A robot's tool flange hangs on this measuring body, which strain gauges turn into a sensor for 100 N and 10 N m in all directions. One plane is the datum for both neighbours. Outside, a housing of 80 mm bore has a ledge from 64 mm outward, with six M3 threads and three 4 mm pins (30°, 150°, 270°) on a 71.4 mm circle. Inside, the flange offers a 34 mm face with an 11.6 mm pilot, six M4 threads on a 23 mm circle and three 4 mm pins at the same angles on a 26 mm circle. The pins stand 5.5 mm high. A circuit board needs three M3 posts on the outer circle, at 90°, 210° and 330°. It must survive 135 N, 22 N m of bending and 54 N m of twist. Assembly must not strain it. 4,000 a year.

Six loads need a body that bends in a known way. A 34 mm hub stands on three spokes, 6 mm wide and 7 mm high, in an outer ring. A rigid joint at the ring would stop a spoke pointing along a side force from yielding, and the others would hardly bend. So each spoke ends on a blade 1.2 mm thick with a 2.5 mm slot behind it, which gives way along the spoke.

Twist sets the width: 54/(3 x 0.028) = 643 N on each blade, and 643 x 11/42 = 168 MPa at the spoke's root. Bending by 22 N m puts 524 N on one spoke, or 118 MPa there and about 180 in the blade, before any twist in it. 7075-T6 yields near 500 MPa and springs back cleanly.

The pins run in radial slots, 0.4 mm free either way along them. Three together centre the body and take the twist, yet can't squeeze it. The disc is turned, then slots, spokes and blades are milled in one set-up.

CAD program (CadQuery, mm):

```python
"""Force sensor. A hub on three measuring spokes. Each ends on a blade that gives way along it, so that a side force bends the others.
The datum, on which housing and flange both meet the body, is its underside at z = -42; the body rises from there to z = -35.
Of the robot joint's sizes below, only SMALL.bore_r shapes this part: it is half the housing's bore."""

import cadquery as cq

CLEAR = {2: 2.4, 3: 3.4, 4: 4.5, 5: 5.5, 6: 6.6, 8: 8.5}
LEAD = 0.5  # lead-in chamfer


class SMALL:
    bore_r = 40


SENSOR_Z, SENSOR_THICK, SENSOR_HUB_R, SENSOR_RING_R, SPOKES, SPOKE, SPOKE_ROOT = -42, 7, 17, 31, 3, 6, 2.2
BLADE_X, BLADE, BLADE_LONG, BLADE_SLOT = 28, 1.2, 27, 2.5  # the thin blade across each spoke's end, and the slot behind it
SENSOR_HOLES_R, SENSOR_HUB_HOLES_R, SENSOR_PILOT_R, SENSOR_PLAY = 35.7, 11.5, 6, 0.2  # its pilots only lead it onto the pins
SENSOR_SLOT = (4.8, 4.04)
SENSOR_HUB_PINS_R = 13
SENSOR_PINS = (30, 150, 270)
TOOL_POSTS = (90, 210, 330)


def sensor_windows():
    return (
        cq.Workplane("XY", origin=(0, 0, SENSOR_Z))
        .circle(SENSOR_RING_R)
        .circle(SENSOR_HUB_R)
        .extrude(SENSOR_THICK)
        # the spokes, from inside the hub to the blades
        .polarArray((BLADE_X + SPOKE) / 2, 0, 360, SPOKES)
        .rect(BLADE_X - SPOKE, SPOKE)
        .cutBlind(SENSOR_THICK)
        # the blades and all that lies behind them
        .polarArray(BLADE_X + SENSOR_RING_R / 2, 0, 360, SPOKES)
        .rect(SENSOR_RING_R, SENSOR_RING_R)
        .cutBlind(SENSOR_THICK)
        .edges("|Z")
        .fillet(SPOKE_ROOT)
    )


sensor = (
    cq.Workplane("XY", origin=(0, 0, SENSOR_Z))
    .circle(SMALL.bore_r - SENSOR_PLAY)
    .circle(SENSOR_PILOT_R)
    .extrude(SENSOR_THICK)
    .faces("|Z")
    .edges()
    .chamfer(LEAD)
    .cut(sensor_windows())
)

# slots behind the blades
sensor = (
    sensor.polarArray(BLADE_X + BLADE + BLADE_SLOT / 2, 0, 360, SPOKES)
    .slot2D(BLADE_LONG, BLADE_SLOT, 90)
    .cutBlind(SENSOR_THICK)
)

# slots for the pins
for r in (SENSOR_HUB_PINS_R, SENSOR_HOLES_R):
    sensor = (
        sensor.polarArray(r, SENSOR_PINS[0], 360, len(SENSOR_PINS))
        .slot2D(*SENSOR_SLOT)
        .cutBlind(SENSOR_THICK)
    )

# screw holes and tool posts
for r, start, count, diameter in (
    (SENSOR_HOLES_R, 0, 6, CLEAR[3]),
    (SENSOR_HOLES_R, TOOL_POSTS[0], len(TOOL_POSTS), 3),
    (SENSOR_HUB_HOLES_R, 0, 6, CLEAR[4]),
):
    sensor = (
        sensor.polarArray(r, start, 360, count)
        .circle(diameter / 2)
        .cutBlind(SENSOR_THICK)
    )

result = sensor
```
